- A robot's roll joint has a pinion split into two gears side by side. This spring turns one against the other, so that both flanks of the wheel's teeth are always touched.
- Datum: pinion axis.
- It lies in a ring-shaped room between a hub of Ø50 and a wall of Ø71.5 mm, 6.7 mm deep.
- It acts on two Ø4 pins, one in each gear, at radius 32 mm and about 36° apart when fitted. It must pull them together.
- Pinion 56 teeth, wheel 120. Holding torque at the wheel: more than 23 N·m.
- The pair is wound by two teeth, 12.9°, at assembly.
- Runs in grease; 400 a year.

At the pinion, 23 N·m on the wheel is 23 × 56 / 120 = 10.7 N·m. A coil spring with several turns won't fit in 6.7 mm of depth, so one open ring of thick wire does the work.

The wire is 6.5 mm. Fitted, the ring has a mean radius of 32 mm, the same as the pins', so its ends meet them squarely. It leaves 0.2 mm of depth and 0.5 mm to the outer wall. The ring covers 317° when fitted, and its ends bear on the outer sides of the pins. The program draws it so, already opened; a ring bent to that shape would not press on the pins at all. The same 177 mm of wire must be bent closer, to a mean radius of about 30.9 mm, with 16.5 mm between the middles of its end faces.

Opening it by two teeth gives about 13 N·m, or 28 N·m at the wheel. The end force is 13,100 / 32 = 410 N. Opposite the gap that bends the wire with about 25 N·m, some 940 MPa, which only hard spring wire bears. Since torque grows with the fourth power of the diameter, 6 mm wire would give only 9.5 N·m.

The part in build123d (millimetres):

```python
"""J4 scissor spring, drawn as fitted, opened by two teeth; it is bent closer than this."""

import math
from collections import namedtuple
from build123d import *

Stage = namedtuple("Stage", "module pinion wheel")
STAGES = {"J1": Stage(1.5, 30, 108), "J7": Stage(1.25, 48, 84), "J4": Stage(1.5, 56, 120), "J6": Stage(1, 60, 100)}
Scissor = namedtuple("Scissor", "hub thick width wire radius post")
SCISSORS = {"J4": Scissor(50, 10.5, 7, 6.5, 32, 10), "J6": Scissor(30, 6.5, 6, 3.8, 20, 6)}
POST_AT = 18
POST_D = 4
BACKLASH = 0.1  # off the teeth of each gear as it is hobbed; they grow in hardening


def scissor_lash(joint):
    """The angle by which each half of a scissor pair turns to meet its flank of the wheel."""
    return math.degrees(2 * BACKLASH / (STAGES[joint].module * STAGES[joint].pinion))


def spring_gap(joint):
    """The angle at which the spring's ends bear on the posts."""
    return round(POST_AT - scissor_lash(joint) + math.degrees(math.asin(POST_D / 2 / SCISSORS[joint].radius)), 1)


joint = "J4"

s, gap = SCISSORS[joint], spring_gap(joint)
with BuildPart() as spring:
    with BuildSketch(Plane.XZ.rotated((0, 0, gap))):
        with Locations((s.radius, 0)):
            Circle(s.wire / 2)
    revolve(axis=Axis.Z, revolution_arc=360 - 2 * gap)

result = spring.part
```
